- A robot's forearm tube enters a cast elbow housing, and eight countersunk M6 screws round the joint are in plain view. This part hides them.
- Datum: the housing's end face. The tube beyond it is Ø146 and tapers to Ø122 at its far end, the only way on. Tube and housing are castings, their skins as cast and painted.
- On the housing side the skin is Ø146 at the face and grows to about Ø147 at 21 mm. The screws sit 12 mm from the face, with heads 0.5 mm below the skin.
- A steel band clamp, 20 mm wide, is tightened over the part, centred on the face. It carries a light air hose.
- Indoor use, painted to match the robot.
- 200 a year.

A ring 42 mm long, 21 mm to each side of the face, covers the screws and gives the 20 mm clamp a full seat. It is one piece with a single slit, since it goes on over the tube's thin end.

The bore follows what lies under it: Ø146.4 at the face, almost straight over the tube, and opening to Ø148.2 over the swelling housing. The outside stays a plain cylinder of Ø151.2. The wall is therefore 1.5 mm at the housing's edge and about 2.5 mm on the tube, and the clamp presses on a backed ring.

A closed ring can jam short of the face. It has 0.4 mm of play in diameter, but the cast tube scatters by about ±0.8 mm and the print by ±0.4 mm, and paint adds up to 0.2 mm: at worst it is 1.0 mm too tight. The ring therefore has a slit right through, 5 mm wide and midway between two screws, on the side away from the hose. It springs open over a thick tube, where the slit grows to about 8 mm, and can be drawn in by 1.6 mm in diameter on a thin one, which is the most play that the scatter can leave. The clamp bridges the slit, and the nearest screws lie about 29 mm to each side of its middle, so they stay covered.

PA12 printed from powder suits 200 a year: the double-tapered bore needs no tool, and the material gives a little as the clamp is tightened. The outer edges are broken by 0.4 and 0.6 mm. It is painted and bonded to the tube, with a strap pulled tight round it until the bond has set, since the clamp can't draw in a ring that is already stuck.

CAD program (FreeCAD, mm):

```python
"""Forearm band. Slips over the tube from its thin end and hides the ring of screws.
z runs along the tube from the elbow's axis; the housing's end face is at z = 224, with the tube beyond it."""

import FreeCAD as App
import Part
from FreeCAD import Vector

TUBE_FROM, TUBE_TO = 224, 820  # the forearm tube's ends, from the elbow's axis
TUBE_OUTLINE = ((73, 0), (72.3, 145), (70, 295), (65.5, 445), (61, TUBE_TO - TUBE_FROM))  # radius, length


def outline(*corners):
    """A face through the corners; a third number chamfers that corner."""
    points = []
    for k, corner in enumerate(corners):
        here = Vector(corner[0], 0, corner[1])
        if len(corner) > 2:
            for n in (k - 1, (k + 1) % len(corners)):
                along = Vector(corners[n][0], 0, corners[n][1]) - here
                along.normalize()
                points.append(here + along * corner[2])
        else:
            points.append(here)
    return Part.Face(Part.makePolygon(points + points[:1]))


def turn(*corners):
    """Revolves the half section (radius, z) about the z axis."""
    return outline(*corners).revolve(Vector(0, 0, 0), Vector(0, 0, 1), 360)


BAND_FROM, BAND_TO, BAND_T = 203, 245, 1.5  # the blue band over the forearm's joint
SLIT_W = 5  # lets the band follow the castings' scatter; it lies at -x, midway between two screws, and the hose at +x

r = TUBE_OUTLINE[0][0] + 0.2
band = turn((r + 0.9, BAND_FROM), (r + 0.9 + BAND_T, BAND_FROM, 0.4), (r + 0.9 + BAND_T, BAND_TO, 0.6), (r - 0.1, BAND_TO), (r, TUBE_FROM))
slit = Part.makeBox(20, SLIT_W, BAND_TO - BAND_FROM + 2, Vector(-r - 10, -SLIT_W / 2, BAND_FROM - 1))
band = band.cut(slit)

result = band
Part.show(result)
```
